Small planet wheels for a screwdriver gearhead, six per tool in two equal stages, 3,600 a year.

- Mesh: an 18-tooth sun inside and a fixed 54-tooth ring outside, module 0.3, pressure angle 20°, 5.4 mm from the main axis.
- Bearing: a bought sintered bronze bush, 3.02 mm outside, 2 mm bore, 3 mm long, pressed into the wheel and running on a fixed pin.
- In front, the bush faces a 3 mm collar on the pin. Behind, it faces a flat steel plate. There are 3.2 mm between the two.
- Worst tooth load: 13 N, in the second stage at overload.
- Fastest: 12,000 rpm on the pin, in the first stage.
- Grease lubrication for life.
- Assembly is blind: the wheel slides axially into the ring, and the sun then slides in between the wheels.

Centre distance and sun fix the tooth count: 5.4 × 2/0.3 - 18 = 18 teeth, 6 mm over the tips. The blank is turned from 42CrMo4, hobbed and hardened, and the 3 mm bore is ground afterwards so that the bush sits true to the teeth.

The wheel is 2.8 mm wide against the bush's 3 mm. The bush sits flush in front, where the pin's collar already holds the wheel off its carrier. Behind, it stands 0.2 mm proud, so bronze and not the teeth runs against the steel plate.

Both ends of the teeth have a 0.3 mm lead-in, because ring and sun are joined blind. That leaves 2.2 mm at full height. Bending is then 12.8/(2.2 × 0.3 × 0.31) = 63 MPa, low for hardened steel. Under the tooth roots 0.8 mm of rim remains round the bush.

The part in CadQuery (millimetres):

```python
"""Planet."""

from math import acos, cos, degrees, pi, radians, sin, tan
import cadquery as cq

MODULE, PRESSURE_ANGLE, BACKLASH = 0.3, 20, 0.02
SUN_TEETH = 18
PLANET_TEETH = 18
GEAR_D = MODULE * (SUN_TEETH + 2)
BUSH_D = 3
PLANET_W, TOOTH_LEAD = 2.8, 0.3  # the bush is flush in front and proud behind; every tooth's end has a lead-in


def polar(radius, angle):
    return radius * cos(radians(angle)), radius * sin(radians(angle))


def teeth(count, root_d, tip_d, thicker=-BACKLASH):
    """An involute outline, with a tooth on +x."""
    base = MODULE * count / 2 * cos(radians(PRESSURE_ANGLE))
    involute = lambda angle: tan(angle) - angle
    half = lambda r: degrees((pi / 2 + thicker / MODULE) / count + involute(radians(PRESSURE_ANGLE)) - involute(acos(min(base / r, 1))))
    root, foot, tip = root_d / 2, max(root_d / 2, base), tip_d / 2
    mid = (foot + tip) / 2
    outline = cq.Workplane("XY").moveTo(*polar(root, -half(foot)))
    for middle in (360 * k / count for k in range(count)):
        if foot > root:
            outline = outline.lineTo(*polar(foot, middle - half(foot)))
        outline = (
            outline
            .threePointArc(polar(mid, middle - half(mid)), polar(tip, middle - half(tip)))
            .threePointArc(polar(tip, middle), polar(tip, middle + half(tip)))
            .threePointArc(polar(mid, middle + half(mid)), polar(foot, middle + half(foot)))
        )
        if foot > root:
            outline = outline.lineTo(*polar(root, middle + half(foot)))
        outline = outline.threePointArc(
            polar(root, middle + 180 / count), polar(root, middle + 360 / count - half(foot))
        )
    return outline.close()


count = PLANET_TEETH
width = PLANET_W

blank = (
    cq.Workplane("XY")
    .circle(GEAR_D / 2)
    .extrude(width)
    .edges("%CIRCLE")
    .chamfer(TOOTH_LEAD)
    .faces(">Z")
    .workplane(origin=(0, 0, width))
    .hole(BUSH_D)
    .edges(cq.selectors.RadiusNthSelector(0))
    .chamfer(0.15)
)

result = blank.intersect(teeth(count, MODULE * (count - 2.5), MODULE * (count + 2.2)).extrude(width))
```
